All of a welding robot's cables enter through one panel at the back of its base. From the panel's centre, the iron base has a 286 × 105 mm opening and M5 threads at (±151, ±59.5), (±90, ±59.5) and (0, ±59.5) mm. The last pair also holds a 64 × 131 mm hatch, behind which a 56 × 96 mm battery board must come out. The panel carries two heavy-duty sockets (45 × 113 mm, 35 × 86 mm cut-out, M4 screws at 32 × 103 mm), a welding socket (26 mm hole, 56 mm collar, two M4 screws 44 mm apart), a feeder socket (26 mm hole, 38 mm square, M3 screws on a 31 mm square), three M12 hose fittings and an M5 earth screw. The arm's harness arrives on the positive side, the welding lead on the other. IP54 applies, and plugs are pulled by hand. Build rate: 2,000 a year.

The panel is flat and full of cut-outs, so it is laser cut from mild steel, tapped in a jig and zinc plated. At 4.76 mm thick it gives nearly seven turns of M4, so the sockets need no nuts behind, where nobody can reach once it's closed.

It measures 316 × 131 mm. The window in the middle is 58 × 98 mm and passes the battery board with 1 mm all round. The heavy-duty sockets stand at +57 and +122 mm, on the harness's side, with 20 mm between their housings. The welding socket, feeder socket, hose fittings and earth screw share the other side.

Eight 5.5 mm holes fix the plate, and two more pass the hatch's screws. The short sides have screws only at their corners, 119 mm apart, so they squeeze a gasket least and need a splash test.

Left square, laser-cut edges can cut a hand that pulls a plug or changes the battery board. So the rim's outer edge and both edges of the window are broken by 0.3 mm before plating. The hatch overlaps the window by 3 mm on each long side, and keeps 2.7 mm of flat there to seal on.

CAD program (CadQuery, mm):

```python
"""Connector plate. The origin lies 75 mm below the panel's centre; the outer face is on z = 0, and the base lies toward +z."""

import math
import cadquery as cq

EDGE_BREAK = 0.3  # chamfer on cut edges that a hand meets


def polar(radius, angle, centre):
    return centre[0] + radius * math.cos(math.radians(angle)), centre[1] + radius * math.sin(math.radians(angle))


def ring(d, count, start, centre):
    return [polar(d / 2, start + 360 * k / count, centre) for k in range(count)]


def grid(width, height, centre):
    return [(centre[0] + a * width / 2, centre[1] + b * height / 2) for a, b in ((-1, -1), (1, -1), (1, 1), (-1, 1))]


PLATE = 4.76
BOX_MIDDLE = 75


def oblong(width, height, radius, centre):
    """A block as thick as the plate, with rounded corners."""
    return cq.Workplane("XY", origin=(*centre, 0)).rect(width, height).extrude(PLATE).edges("|Z").fillet(radius)


PANEL = oblong(316, 131, 5, (0, BOX_MIDDLE))
PANEL_SCREWS = [at for width in (302, 180) for at in grid(width, 119, (0, BOX_MIDDLE))]
HATCH_SCREWS = ring(119, 2, 90, (0, BOX_MIDDLE))
HATCH_WINDOW = oblong(58, 98, 3, (0, BOX_MIDDLE))
HAN_PLACES, HAN_CUT_OUT, HAN_HOLES = [(122, BOX_MIDDLE), (57, BOX_MIDDLE)], (35, 86), (32, 103)  # heavy-duty bulkhead housing, size 16 B
HAN_SCREWS = [p for centre in HAN_PLACES for p in grid(*HAN_HOLES, centre)]
FEEDER_SOCKET, WELD_TERMINAL, EARTH_POINT = (-52, 106), (-64, 52), (-125, 42)
GAS_INLETS = [(-88, 116), (-122, 116), (-110, 84)]

# A hand meets the rim's outer edge and both edges of the window; they are broken before plating
around_window = cq.selectors.BoxSelector((-30, BOX_MIDDLE - 50, -1), (30, BOX_MIDDLE + 50, PLATE + 1), boundingbox=True)
plate = PANEL.faces("<Z").edges().chamfer(EDGE_BREAK)
plate = plate.cut(HATCH_WINDOW).faces("<Z or >Z").edges(around_window).chamfer(EDGE_BREAK)

for at in HAN_PLACES:
    plate = plate.cut(oblong(*HAN_CUT_OUT, 3, at))

result = (
    plate.faces(">Z").workplane(origin=(0, 0, 0))
    .pushPoints([FEEDER_SOCKET, WELD_TERMINAL]).hole(26)
    .pushPoints(GAS_INLETS).hole(12.5)
    .pushPoints(PANEL_SCREWS + HATCH_SCREWS).hole(5.5)
    # socket screws
    .pushPoints(HAN_SCREWS + ring(44, 2, 90, WELD_TERMINAL)).hole(4)
    # feeder socket screws
    .pushPoints(grid(31, 31, FEEDER_SOCKET)).hole(3)
    # earth screw
    .pushPoints([EARTH_POINT]).hole(5)
)
```
